- One of four points that hold a generator's control panel to its tube frame.
- Datum: the axis of a horizontal M6 panel screw, which comes from the front and needs a thread here.
- Beside it stands a vertical 25 mm steel tube, whose nearest surface is 11.5 mm from the datum.
- The panel's flat back must rest on the part, in a plane 0.7 mm in front of the tube's centre line.
- Load: a plug pushed home with 100 N puts up to 53 N on the worst of the four points, along the screw.
- Frame and part are coated together and live outdoors.
- Needed: 200,000 a year.

A small flat plate on the side of the tube is enough. With a thickness of 2 mm, its front face lies 0.7 mm before the tube's centre line and its back 1.3 mm behind it. The straight edge therefore meets the tube at its widest point, and can be welded there with no coping.

The plate is 24 mm high. The 53 N act 11.5 mm from the weld, so the stress there is 53 × 11.5 / 16 mm³ = 38 MPa, low for DC01.

It reaches 9 mm past the screw, with 6 mm corners on the free side. The 7 mm hole gives an M6 screw 0.5 mm of play all round, and a square weld nut sits behind it. Hole and outline are punched in one stroke.

The model, in CadQuery:

```python
"""Panel tab, drawn lying on its back: the screw's axis is Z, the panel rests on the top face, and the tube runs along Y at the +X edge."""

import cadquery as cq

TUBE = 25
FRAME_X = 280
PLATE_T = 2
PANEL_SCREWS = [(x, h) for x in (-256, 256) for h in (41, 120)]


def nut_plate(outline):
    """A plate that takes an M6 weld nut under its origin."""
    return outline.extrude(PLATE_T).faces(">Z").workplane(origin=(0, 0, 0)).hole(7)


reach = FRAME_X - TUBE / 2 - PANEL_SCREWS[-1][0]

result = (
    nut_plate(cq.Workplane("XY").polyline([(-9, -12), (reach, -12), (reach, 12), (-9, 12)]).close())
    .edges("|Z and <X")
    .fillet(6)
    .edges("|Z and >X")
    .fillet(1)
)
```
